A wrist exercise machine has a formed plastic cover, nominally 2.5 mm thick, that is held down at two steel sockets. At each, the cover's inside rests on a 24 mm shoulder and an M20 x 1 neck rises through a 21.5 mm hole. The neck's thread runs from 2 to 7 mm above the shoulder, with a 0.6 mm chamfer at the top. Design the piece that draws the cover down; 500 are needed a year. A 16 mm post drops through the neck in use, and moving steelwork passes 10.5 mm above the shoulder. The cover's gauge varies, and it is wiped with disinfectant. No patient load reaches this joint while the machine stands upright; laid on its side, it rests on three feet, one of them on this cover, and part of its weight and of the patient's load then pushes the joint sideways. Only a technician should be able to undo it.

This is a low round nut, turned and tapped from 6061 bar and black anodised against cleaning fluids. On a 2.5 mm cover its 4.5 mm height ends level with the neck, so nothing stands up round the post and about 3.5 mm of moving clearance remains. It engages nearly four full threads there, still three on a 3.4 mm sheet and over two on 4 mm, which is enough for holding a cover. The sideways push from the foot is met by friction under the nut and by the neck in its hole, and hardly pulls on the thread.

The outside is 30 mm, so it bears on the plastic well beyond the 21.5 mm hole. There are no flats for fingers or a common spanner. Two 2 mm holes on a 25 mm circle take a pin spanner, with 1.5 mm of metal left on either side of each. The upper edge has a 0.8 mm chamfer because hands and cloths pass over it.

The model, in CadQuery:

```python
"""Ring nut. Draws the cover down on a socket's shoulder, and keeps three full threads on a cover up to 3.4 mm thick; two holes for a pin spanner."""

import cadquery as cq

SOCKET_NECK_D = 20
RING_NUT_D, RING_NUT_H, RING_NUT_PCD, RING_NUT_HOLE = 30, 4.5, 25, 2

nut = (
    cq.Workplane("XY")
    .circle(RING_NUT_D / 2)
    .extrude(RING_NUT_H)
    .faces("<Z").edges().chamfer(0.3)
    .faces(">Z").edges().chamfer(0.8)
    .faces(">Z").workplane(origin=(0, 0, 0))
    .hole(SOCKET_NECK_D)
    .polarArray(RING_NUT_PCD / 2, 0, 360, 2)
    .hole(RING_NUT_HOLE)
)

result = nut
```
